- Top plate of a humanoid's torso frame. It joins the two side plates, carries the neck and is where a hoist lifts the robot.
- Datum: centre of its top face, z = 0; x sideways, y backward.
- Side plates: inner faces at x ±114, with M4 clearance holes at y ±20, z -4.
- Neck column on top: 14 mm spigot, 2 mm long. Six M4 screws come up from below on a 23 mm circle. Two 3 mm dowels at x 10.5 and -11.5 locate it. Cables pass through its centre.
- Hoist: two M8 eye bolts with 13 mm shanks and 20 mm collars, at x ±100. The body cover's top lies at z = 17 with a 24 mm hole for each.
- Lifted mass 55 kg; allow one eye to take it all, doubled for jerks.
- Neck torque up to 52 N m.
- 50 a year.

Lifting looks like the main load, but the eyes stand only 14 mm from the side plates. One eye at 1.1 kN bends the deck by just 1.1 kN × 14 mm = 15 N m. The plate can therefore be thin and in 6061-T6.

Its 8 mm thickness comes from the M4 threads in its end faces, which keep 2 mm of metal above and below. It is 228 mm long and 60 mm wide.

Two 20 mm bosses rise 13 mm under the eyes. They bring the collars to within 4 mm of the cover's top, so the hooks go in freely, and the whole 13 mm shank has thread. Deck and bosses are milled from one plate, so the eyes screw straight into the deck.

The 14 mm centre hole locates the neck column and passes the cables. The neck dowels are pressed into the deck, and the screw heads bear on its underside.

CAD program (FreeCAD, mm):

```python
"""Shoulder deck. Here z is counted from the waist joint's output face: the deck's top face, the brief's z = 0, lies at z = 411."""

import math
import FreeCAD as App
import Part
from FreeCAD import Vector

SHOULDER_X = 123
PITCH = {2: 0.4, 3: 0.5, 4: 0.7, 5: 0.8, 6: 1, 8: 1.25}
CLEARANCE = {2: 2.4, 3: 3.4, 4: 4.5, 5: 5.5, 6: 6.6, 8: 8.4}
DOWEL_GRIP = 0.02
NOSE = 1
RING = 8
BOLTS = 6
PORT_ANGLE = 30
RING_BACK = NOSE + RING


class Module:
    """One size of joint module."""

    def __init__(self, pilot, out_circle, out_screw, dowel, cup_circle):
        self.pilot = pilot
        self.out_circle, self.out_screw = out_circle, out_screw
        self.dowel, self.cup_circle = dowel, cup_circle


SMALL = Module(pilot=14, out_circle=23, out_screw=4, dowel=3, cup_circle=21)
PLATE_T = 8
DECK_Z = 411
DECK_HALF = 30
TORSO_HALF = SHOULDER_X - RING_BACK
DECK_SCREWS = (-20, 20)
EYE_X = 100
EYE_Z = 424
X, Z = Vector(1, 0, 0), Vector(0, 0, 1)


def polar(r, angle):
    return r * math.cos(math.radians(angle)), r * math.sin(math.radians(angle))


def circle_of(d, count=BOLTS, start=0):
    return [polar(d / 2, start + k * 360 / count) for k in range(count)]


def rods(spots, way, d, length):
    return [Part.makeCylinder(d / 2, length, Vector(*spot), way) for spot in spots]


def drill(shape, spots, way, d, depth):
    return shape.cut(rods(spots, way, d, depth))


def tap(shape, spots, way, size, depth):
    """Blind threads, with the core hole three pitches deeper."""
    shape = drill(shape, spots, way, size, depth)
    return drill(shape, spots, way, round(size - PITCH[size], 1), depth + 3 * PITCH[size])


def on(plane, points, z=0):
    return [plane.multVec(Vector(u, v, z)) for u, v in points]


def dowel_spots(m):
    """The two dowels of an output stand at different radii, so that a link fits one way only."""
    return [polar(m.cup_circle / 2 + k, PORT_ANGLE + 180 * k) for k in (0, 1)]


NECK_SEAT = App.Placement(Vector(0, 0, 0), App.Rotation(Z, -PORT_ANGLE))


def flipped(spots, x=1, y=1):
    return [(x * u, y * v, w) for u, v, w in spots]


def deck_screws():
    return [(TORSO_HALF, y, DECK_Z - PLATE_T / 2) for y in DECK_SCREWS]


low = DECK_Z - PLATE_T
deck = Part.makeBox(2 * TORSO_HALF, 2 * DECK_HALF, PLATE_T, Vector(-TORSO_HALF, -DECK_HALF, low))
deck = deck.fuse(rods([(-EYE_X, 0, DECK_Z), (EYE_X, 0, DECK_Z)], Z, 20, EYE_Z - DECK_Z)).removeSplitter()
deck = drill(deck, [(-EYE_X, 0, low), (EYE_X, 0, low)], Z, 8, EYE_Z - low)
deck = drill(deck, [(0, 0, low)], Z, SMALL.pilot, PLATE_T)
deck = drill(deck, on(NECK_SEAT, circle_of(SMALL.out_circle), low), Z, CLEARANCE[SMALL.out_screw], PLATE_T)
deck = drill(deck, on(NECK_SEAT, dowel_spots(SMALL), low), Z, SMALL.dowel - DOWEL_GRIP, PLATE_T)
for s in (-1, 1):
    deck = tap(deck, flipped(deck_screws(), x=s), X * -s, 4, 10)

result = deck.removeSplitter()
Part.show(result)
```
